The hub is the centre of a pneumatic trolley wheel and turns on a fixed axle. The datum is the wheel's middle plane.

- Two sealed ball bearings, 20 × 42 × 12 mm, press into it. The inboard one's outer face lies 34 mm from the datum.
- Between their inner rings stands a spacer, 44.3 ± 0.1 mm long and 36 mm at its widest. The axle nut's force must pass through this spacer and never through the balls.
- Two steel discs, 2 mm thick with 48.4 mm holes, are fixed round the hub. Their facing sides lie 7 mm either side of the datum.
- Kerb load 1,800 N at the tyre.
- Mud and rain.
- 4,000 a year.

I make the hub from S235 tube, which welds well to the discs. At 48 mm outside it slips into their holes with 0.4 mm to spare.

Each end has a seat 12 mm deep, just under 42 mm for a press fit, with 3 mm of wall round it. The 38 mm bore between them leaves shoulders 2 mm high and clears the spacer by 1 mm all round. The overall length is 68 mm, which puts the bearings 56 mm apart, centre to centre.

The shoulders are 44 ± 0.15 mm apart. At worst that is 44.15 against a spacer of 44.2 mm, so the spacer always takes the nut's force.

Welding pulls the tube out of round. The ends are therefore turned and bored small first, and the seats bored to size after the discs are on. Chamfers of 0.5 mm lead the bearings in.

The part in CadQuery (millimetres):

```python
"""Hub."""

import cadquery as cq

HUB_D, HUB_L, HUB_BORE, CHAMFER = 48, 68, 38, 0.5
BEARING_D = 42
BEARING_W = 12
HUB_SEAT = BEARING_D - 0.02  # N7 press fit on the outer rings, bored once the rim is welded on

result = (
    cq.Workplane("XY")
    .cylinder(HUB_L, HUB_D / 2)
    .faces(">Z").workplane()
    .cboreHole(HUB_BORE, HUB_SEAT, BEARING_W)
    .faces("<Z").workplane()
    .cboreHole(HUB_BORE, HUB_SEAT, BEARING_W)
    .faces("<Z or >Z").edges()
    .chamfer(CHAMFER)
)
```
